In a 24 V stepping motor, soldered wire ends on a ring-shaped circuit board face the inside of an aluminium bell, and this part keeps the two apart. Heights count from the board's top. The board is 46.4 mm across with a 28.4 mm hole. Its coil joints lie 19.3 mm from the axis, and five leads, 1.3 mm thick, start at pads near 21.3 mm and leave over the edge. The bell's bearing hub, up to 27.4 mm across, passes through the middle. Three metal bosses, 6 mm across on a 38 mm circle, end 3.1 mm above the board. The bell's four screw bosses, 5.7 mm across at the height of this part and on a 49.5 mm circle, run down past the board through notches in its rim. The part doesn't move and carries no load, but sits in the warmth of the windings, near 100 °C. The yearly need is 3,000.

Nothing loads this ring; it only has to insulate and stay in place. Unfilled PA6 does that and moulds well at 0.8 mm. Winding varnish bonds it to the board, so it needs no clips.

A skirt with a 28.6 mm hole stands on the board's inner edge and leaves about 0.7 mm round the bearing hub. From its top a flat brim reaches out to 43 mm, over all the coil joints. It ends 0.4 mm short of the four screw bosses, and nothing on the board centres it, so the ring must be held central while the varnish sets. There is 1.9 mm under the brim for solder and wire ends. Its top is at 2.7 mm, 0.4 below the three bosses on the 38 mm circle, so the bell can't press on it.

The lead pads lie at the brim's edge and are only partly covered. There the 3.1 mm height itself leaves 1.8 mm of air over the leads. The skirt tapers by 2° for the mould.

The model, in build123d:

```python
"""Coil guard. Its skirt stands on the connection board, and its brim lies just clear of the rear bell's bosses."""

import math
from build123d import *

GUARD_D = 43
GUARD_HOLE = 28.6
GUARD_H = 2.7
GUARD_T = 0.8
GUARD_DRAFT = 2


def lean(depth, draft):
    return depth * math.tan(math.radians(draft))


def half_section(*corners):
    """A section to revolve about z. Each corner is (radius, z) or (radius, z, fillet)."""
    with BuildSketch(Plane.XZ) as section:
        Polygon(*[corner[:2] for corner in corners], align=None)
        for radius, z, *rounded in corners:
            if rounded:
                fillet(section.vertices().sort_by_distance((radius, z, 0))[0], rounded[0])
    return section.sketch


hole, brim = GUARD_HOLE / 2, GUARD_H - GUARD_T
with BuildPart() as guard:
    revolve(half_section(
        (hole, 0), (hole + GUARD_T, 0), (hole + GUARD_T + lean(brim, GUARD_DRAFT), brim, GUARD_T / 2), (GUARD_D / 2, brim), (GUARD_D / 2, GUARD_H),
        (hole + lean(GUARD_H, GUARD_DRAFT), GUARD_H, GUARD_T)), Axis.Z)

result = guard.part
```
